The white shells of a delivery robot meet in an upright seam on each side, with screws along it. This part hides seam and screws. Heights are above the floor.

- The shells' outside has a radius of 205 mm at height 880 and widens downward by 0.7 degrees. Below 540 it also flares outward on a 1,600 mm curve.
- The seam is 0.5 mm wide. Screw heads, 6.8 mm across and flush, lie 8 mm to either side of it at heights 450, 600, 660 and 745.
- On the seam, at 490 and 705, a steel rail behind the shells holds rubber grommets with a 3 mm bore. The rail's face is 4.1 and 3.6 mm below the shells' surface, and the grommets end 4.5 mm behind that face. The shells are open round them.
- Technicians take it off often, without marking the shells.
- Luggage brushes past it.
- The year's need is 2,000.

Frequent removal rules out glue and visible screws, so the strip snaps on. Two pegs on its back enter the grommets. A bead 3.4 mm across at each peg's end passes the 3 mm rubber and catches behind it.

The screw heads reach 11.4 mm from the seam. The strip is 34 mm wide less the draft on its edges, which leaves about 33.5 mm, so it covers them by 5.3 mm a side. It runs from 420 to 772 mm with round ends, and keeps its full width past the first and last screws.

Its back follows the shells' curve at 0.1 mm, and the wall is 2.5 mm. A recess 12 mm wide under the lower end takes a flat plastic blade up to 1 mm thick, which lifts the strip. The blade levers on the shell, so a steel one would mark it.

PC-ABS is tough enough for knocks and for the pegs' snap. Moulded in a finely textured tool, it needs no paint. A polished tool would show sink marks opposite the pegs, which at 3.2 mm are thicker than the wall. The beads stand 0.2 mm proud of the pegs, too much for this stiff plastic to be pulled out of solid steel, so the tool forms each peg between two sliding jaws. The shape is symmetrical about the seam, so one tool serves both sides.

The strip's face stands 2.6 mm off the shells. Passing luggage would catch on a square edge of that height and pull the strip off, so the outer edge is rounded to 2 mm all round, which leaves 0.8 mm of upright step along the sides. Over the recess, where about 1.5 mm of wall is left, the round ends at the recess's floor. The corner there is about 70 degrees, so it isn't a thin edge and needs no smaller radius.

The part in CadQuery (millimetres):

```python
"""Side strip."""

from math import cos, degrees, radians, sqrt, tan
import cadquery as cq

WALL = 3
DRAFT = tan(radians(1))
RIM_BEVEL = tan(radians(5))
RING_TOP = 245
BODY_FOOT, BELT_LINE = RING_TOP + 0.8, 630
SHOULDER_R, SHOULDER_Z, TAPER = 205, 880, 0.7
FLARE_Z, FLARE_R = 540, 1600
TAPE = 0.1
STRIP_W, STRIP_FOOT, STRIP_TOP, STRIP_T = 34, 420, 772, 2.5
SHELL_SCREWS = (450, 600, 660, 745)
PEGS = (490, 705)
PEG_D = 3
EDGE_R = 2  # lets luggage slide over the strip's outer edge


def body_r(z):
    flare = FLARE_R - sqrt(FLARE_R ** 2 - max(FLARE_Z - z, 0) ** 2)
    return SHOULDER_R + (SHOULDER_Z - z) * tan(radians(TAPER)) + flare


def body(z0, z1, inset=0):
    """The shells' outside between two heights as a solid, less the inset."""
    at = lambda z: (body_r(z) - inset, z)
    foot = z0 + WALL * RIM_BEVEL * 1.5
    return (
        cq.Workplane("XZ")
        .moveTo(*at(foot))
        .threePointArc(at((z0 + FLARE_Z) / 2), at(FLARE_Z))
        .lineTo(*at(z1))
        .lineTo(0, z1)
        .lineTo(0, foot)
        .close()
        .revolve(360, (0, 0), (0, 1))
        .rotate((0, 0, 0), (0, 0, 1), 180)
    )


def rail_lean(z):
    return TAPER + (z < FLARE_Z) * round(degrees((FLARE_Z - SHELL_SCREWS[0]) / FLARE_R), 1)


def rail_x(z):
    """The outer face of the side rail behind the shells at height z."""
    touch = SHELL_SCREWS[0] if z < FLARE_Z else BELT_LINE
    return body_r(touch) - WALL - 0.6 - (z - touch) * tan(radians(rail_lean(z)))


def rounded(w, h, radius):
    return cq.Sketch().rect(w, h).vertices().fillet(radius)


depth = 30
shrink = 2 * depth * DRAFT
outline = (
    cq.Workplane(cq.Plane((195, 0, (STRIP_FOOT + STRIP_TOP) / 2), (0, 1, 0), (1, 0, 0)))
    .slot2D(STRIP_TOP - STRIP_FOOT, STRIP_W, 90)
    .workplane(offset=depth)
    .slot2D(STRIP_TOP - STRIP_FOOT - shrink, STRIP_W - shrink, 90)
    .loft()
)

# the outer edge all round, without the level line where the flare begins
strip = (
    body(BODY_FOOT, 800, -STRIP_T - TAPE)
    .intersect(outline)
    .edges()
    .filter(lambda e: e.Center().x > SHOULDER_R and e.BoundingBox().zlen > 1)
    .fillet(EDGE_R)
)
strip = strip.cut(body(BODY_FOOT, 800, -TAPE))

r = PEG_D / 2  # pegs whose beads catch behind the side rails' grommets
for z in PEGS:
    peg = (
        cq.Workplane("XY", origin=(rail_x(z), 0, z))
        .polyline([(-7, 0), (-7, r - 0.5), (-5.4, r + 0.22), (-4.7, r + 0.03), (6, r + 0.13), (6, 0)])
        .close()
        .revolve(360, (0, 0), (1, 0))
    )
    strip = strip.union(peg)

# a pry notch under the lower end
grow = 4 * DRAFT
notch = (
    cq.Workplane(cq.Plane((body_r(STRIP_FOOT) + 1, 0, STRIP_FOOT), (0, 1, 0), (-1, 0, 0)))
    .placeSketch(
        rounded(12, 9, 2),
        rounded(12 + 2 * grow, 9 + 2 * grow, 2 + grow).moved(cq.Location(cq.Vector(0, 0, 4))),
    )
    .loft()
)

result = strip.cut(notch)
```
